We need a lid for the back of a robot's elbow housing. Fitters take it off to reach the cable plugs inside.

Take the forearm's roll axis as datum, on the housing's rear face, with y to the left and z up. The opening runs from y −44 to 34 and from z −20 to 44. Four M4 threads, 10 deep, are at y −51 and 38, z −27 and 45. The flat face ends at y −57 and 48, and at z −48 and 51.

Nothing bears on the lid, and nothing is mounted on it. It must keep out dust and weld spatter. Yearly need: 300.

With no load and a flat seat, a plain plate does the job. I cut it by laser from 2 mm DC01 sheet, which needs no tool at 300 a year and shrugs off spatter that would mark a plastic lid.

The plate is 100 × 83 mm, from y −57 to 43 and z −33 to 50, so it stays on the flat face all round. It overlaps the opening by 6 mm at the top, where the face is short, and by 9 to 13 mm on the other sides.

The four holes are 4.5 mm, which allows for the position of the threads. An M4×10 screw then has 8 mm in the housing. The corners are rounded to R5. The edges are tumbled before powder coating, since fitters handle the lid and a sharp edge would hold the coating badly.

The model, in CadQuery:

```python
"""Elbow rear lid. The brief's y and z are x and y here; z = 0 is the outer face, and z = 2 lies on the housing."""

import cadquery as cq

CLEAR = {3: 3.4, 4: 4.5, 5: 5.5, 6: 6.6, 8: 9, 10: 11}


def grid(firsts, seconds):
    return [(a, b) for a in firsts for b in seconds]


LID_T = 2
REAR_LID, REAR_SCREWS = (-57, 43, -33, 50, 5), grid((-51, 38), (-27, 45))


def make_rear_lid():
    a0, a1, b0, b1, r = REAR_LID
    return (
        cq.Workplane("XY")
        .center((a0 + a1) / 2, (b0 + b1) / 2)
        .rect(a1 - a0, b1 - b0)
        .extrude(LID_T)
        .edges("|Z")
        .fillet(r)
        .cut(cq.Workplane("XY").pushPoints(REAR_SCREWS).circle(CLEAR[4] / 2).extrude(LID_T))
    )


result = make_rear_lid()
```
